Rain, sea air and a hose must stay out of the open top of a garden light's post, which is 50 mm outside and has wiring inside. Measured down from its rim, the post is bored 48.4 mm for 8 mm, narrows to 47.6 mm by 9.5 mm and stays so to 16 mm; a 3.4 mm hole at the back, 5 mm down, takes an M3 x 4 screw, and a notch above it admits a screwdriver to lift the closure off. A terminal strip's screw towers stand up to 11.5 mm below the rim, within 12 mm of the axis, and its block, from 18 mm down, within 14.2 mm; 4,000 closures a year are needed, to IP65.

I cast the cap in 316 by the lost-wax process and turn its fits, since a dome with a deep hollow skirt would waste much of a bar. The dome rises 4 mm, so water runs off, and the 51 mm rim covers the post's edge by 0.5 mm all round, which gives the screwdriver something to lift.

The skirt is 48.3 mm across at the top and 47.5 mm below, 0.1 mm under the bores. A 2 mm O-ring sits 12 mm down in a 44.3 mm groove, squeezed 17.5%. The screw is above that ring, on the wet side, so its hole must not break through. The skirt's bore is therefore only 33 mm: the M3 thread is 4.9 mm deep and leaves 2.75 mm of metal, part of which the drill's point takes. The terminal strip's towers still have 4.5 mm round them, and its block lies 3 mm below the skirt.

CAD program (CadQuery, mm):

```python
"""Cap."""

import math

import cadquery as cq

PLAY = 0.1
CAP_D, CAP_RIM, DOME_D, DOME_H = 51, 1.5, 46, 4
SKIRT_L, SKIRT_BORE = 15, 33  # the skirt is thick enough to keep the cap screw's hole blind
TOP_D = 48.4
TOP_L = 8
CAP_SEAT_D = 47.6
CAP_SCREW_AT = 5
CAP_THREAD = 4.9
CAP_GROOVE_AT, CAP_GROOVE_D, CAP_GROOVE_W = 12, 44.3, 2.7  # O-ring, greased
SEAM_CHAMFER = 0.5
TIP_CHAMFER = 1
CAST_FILLET = 1
M3 = 3


def rims(part, d):
    """The round edges of one diameter, from the lowest to the highest."""
    return (
        part.edges("%CIRCLE")
        .filter(lambda e: abs(2 * e.radius() - d) < 0.001)
        .sort(lambda e: e.Center().z)
    )


def make_ring(d, bore, t):
    return cq.Workplane("XY").circle(d / 2).circle(bore / 2).extrude(t)


skirt_d, band_d = CAP_SEAT_D - PLAY, TOP_D - PLAY
dome_r = ((DOME_D / 2) ** 2 + DOME_H**2) / (2 * DOME_H)
half_angle = math.asin(DOME_D / 2 / dome_r) / 2
dome_top = CAP_RIM + DOME_H
dome_mid = (dome_r * math.sin(half_angle), dome_top - dome_r * (1 - math.cos(half_angle)))

cap = (
    cq.Workplane("XZ")
    .moveTo(0, 0)
    .lineTo(CAP_D / 2, 0)
    .lineTo(CAP_D / 2, CAP_RIM)
    .lineTo(DOME_D / 2, CAP_RIM)
    .threePointArc(dome_mid, (0, dome_top))
    .close()
    .revolve(360, (0, 0), (0, 1))
)
cap = rims(cap, CAP_D)[-1].fillet(TIP_CHAMFER)
cap = cap.union(make_ring(skirt_d, SKIRT_BORE, SKIRT_L).translate((0, 0, -SKIRT_L)))
cap = cap.union(make_ring(band_d, SKIRT_BORE, TOP_L).translate((0, 0, -TOP_L)))
cap = rims(cap, skirt_d)[0].chamfer(SEAM_CHAMFER)
cap = rims(cap, SKIRT_BORE)[-1].fillet(CAST_FILLET)
cap = cap.cut(
    make_ring(CAP_D, CAP_GROOVE_D, CAP_GROOVE_W).translate((0, 0, -CAP_GROOVE_AT - CAP_GROOVE_W / 2))
)
cap = cap.cut(
    cq.Workplane("XZ", origin=(0, band_d / 2, -CAP_SCREW_AT)).circle(M3 / 2).extrude(CAP_THREAD)
)

result = cap
```
